Two of these join the base plate of a saddle to the carrier plate of a vertical ram, and to a shelf on top.

- Base plate: steel, 460 mm wide, 443 mm high, 24 mm thick. The part is welded to its outer face.
- Carrier plate: 24 mm thick and parallel to the base plate, with its lower edge 40 mm higher. It is removable, because the ram is built up on it separately.
- Shelf: 24 mm thick. It lies across the top, 443 mm above the base plate's lower edge, and is removable too.
- Between the plates, limit switches stand 40 mm out of the base plate and their cables turn away. Screw heads lie there as well. Keep 200 mm free on each side of the centre line.

The pair carries 5 kN downward and a moment of 2 kN m that pulls the carrier plate's top away. Guides depend on both plates, so the joint faces must be true. Eighty a year.

A solid bar is the simplest spacer that also holds threads. It is sawn from S355, and is 60 × 30 mm and 443 mm long when finished. The 60 mm sets the gap between the plates: 40 mm for the switches and 20 mm for their cables. With a thickness of 30 mm, each bar lies flush with the edge of the 460 mm plate and leaves the middle 400 mm free.

The carrier plate is held by four M12 threads in the outer face, at 65, 175, 285 and 395 mm from the lower end. Each bar takes half the moment, 1 kN m. If the plate pivots at its lower edge, the top screw sees 1,000,000 × 355 / 204,900 = 1.7 kN, little for an M12. The holes are 32 mm deep, so they stay inside the 60 mm bar.

One more M12 hole, 30 mm deep, takes the shelf in the upper end. It stops above the highest side hole. Welding pulls the bars out of line, so each is sawn 1 mm wider and 1 mm longer, and the faces under shelf and carrier plate are ground to size, drilled and tapped afterwards.

CAD program (build123d, mm):

```python
"""Saddle rib."""

from collections import namedtuple
from build123d import *

Guide = namedtuple("Guide", "size width height pitch screw sink block_l block_w block_h under across along tap")
SIZE_35 = Guide(35, 34, 29, 80, 8, 12, 112, 100, 48, 7.5, 82, 62, 10)  # ISO 12090 size 35, flanged block
BOOM_Z = 3050
BOOM_H = 400
BOOM_TOP = BOOM_Z + BOOM_H
SEAT_T = 20
SADDLE_Z = 3075
SADDLE_RIB = 60
SADDLE_RIB_W = 30
SHELF_Z = BOOM_TOP + SEAT_T + SIZE_35.block_h
Z_PLATE_SCREWS = (3140, 3250, 3360, 3470)
CUT = Mode.SUBTRACT
STANDING, HANGING = (Align.CENTER, Align.CENTER, Align.MIN), (Align.CENTER, Align.CENTER, Align.MAX)
UP = (0, 0, 1)
LEFT = (-1, 0, 0)
RIGHT = (1, 0, 0)
FRONT = (0, -1, 0)
BACK = (0, 1, 0)


def at(x=0, y=0, z=0, up=UP, along=None):
    """A place whose z axis points up and whose x axis points along."""
    return Location(Plane((x, y, z), x_dir=along or (BACK if up[0] else RIGHT), z_dir=up))


def holes(spots, d, depth, face=Location()):
    """Holes that go from a face into the part that is being built."""
    with Locations(*[face * Pos(*spot) for spot in spots]):
        Cylinder(d / 2, depth, align=HANGING, mode=CUT)


height = SHELF_Z - SADDLE_Z
with BuildPart() as rib:
    Box(SADDLE_RIB, SADDLE_RIB_W, height, align=STANDING)
    holes([(0, z - SADDLE_Z) for z in Z_PLATE_SCREWS], 12, 32, at(x=-SADDLE_RIB / 2, up=LEFT, along=FRONT))
    holes([(0, 0)], 12, 30, at(z=height))

result = rib.part
```
